- Six pivots of a bench arm each need a hard, smooth surface for an eye to turn on.
- The fork is aluminium, 28 mm wide outside, with an 18.4 mm gap. Its near cheek has a 10 mm H7 hole and its far cheek a 6.2 mm hole.
- The eye between the cheeks carries two polymer bushes of 10 mm bore and must keep its 0.4 mm of end play when the pivot is tight.
- An M6 bolt with a 12 mm washer under its head runs through from the near side. At 7 N m it pulls with about 6 kN.
- Radial load up to 1.7 kN, slow swinging, no lubrication, dry room.
- Fitters push it in by hand and must be able to get it out again.
- 360 a year.

The bolt must be tight while the fork stays open, so this piece has to carry the bolt's whole pull. It enters through the 10 mm hole and stops against the far cheek, whose hole is too small for it.

From that cheek to the outside of the near one is 18.4 + 4.8 = 23.2 mm. I make it 23.4 mm long, so the washer lands on the sleeve and not on the fork.

The outside is 9.97 mm, which slides into the H7 hole by hand and runs in the bushes. The 6.1 mm bore passes the bolt. A 0.3 mm chamfer outside at both ends helps it past the bushes and leaves about 37 mm² in contact with the washer: 6,000 / 37 is about 160 MPa, which both the steel and the aluminium cheek stand.

Stainless 303 turns cleanly from bar and doesn't rust in an unlubricated bush. Half the radial load, 850 N, shears the sleeve at the near cheek: only 850 / 49 = 17 MPa. The sleeve doesn't enter the far cheek, so there its clamped end holds the other half by friction, about 0.15 × 6,000 = 900 N. That is barely enough: if it slips, the sleeve shifts by up to 0.15 mm and the bolt takes the load, at 850 / 20 = 42 MPa.

A plain sleeve would give the fitters nothing to get it out by: it stands only 0.2 mm out of the near cheek, less than its chamfer, and a drift through the far cheek's hole slips into the bore. So the bore has a groove for a hooked puller, 7 mm in diameter and 1.5 mm wide, 2 mm from the outer end, which gives the hook a step of 0.45 mm. That leaves 40 mm² of section, which the bolt loads to 150 MPa. The groove lies within the near cheek, 1.5 mm clear of the section that the eye's load shears. The grooved end goes in last; the other way round the sleeve works as well, but the hook must then catch a step 19.9 mm deep.

The part in build123d (millimetres):

```python
"""Short sleeve."""

from build123d import *

FINE_EDGE = 0.3
BAR_W = 28
SLOT_W = 18.4  # narrow forks: an eye, two bush flanges and their end play
SLEEVE_D = 9.97
SLEEVE_BORE = 6.1
SLEEVE_PROUD = 0.2
SHORT_L = (BAR_W + SLOT_W) / 2 + SLEEVE_PROUD
GROOVE_D, GROOVE_W, GROOVE_IN = 7, 1.5, 2  # in the bore, for a hooked puller; its distance is from the outer end


def turned(points):
    """Half section of a turned piece from (radius, z) corners."""
    with BuildSketch(Plane.XZ, mode=Mode.PRIVATE) as half:
        Polygon(*points, align=None)
    return half.sketch


outer = SLEEVE_D
inner = SLEEVE_BORE
length = SHORT_L
edge = FINE_EDGE

with BuildPart() as sleeve:
    r = outer / 2
    top = length - GROOVE_IN
    groove = [(inner / 2, top), (GROOVE_D / 2, top), (GROOVE_D / 2, top - GROOVE_W), (inner / 2, top - GROOVE_W)]
    revolve(turned([(inner / 2, 0), (r - edge, 0), (r, edge), (r, length - edge), (r - edge, length), (inner / 2, length), *groove]), Axis.Z)

result = sleeve.part
```
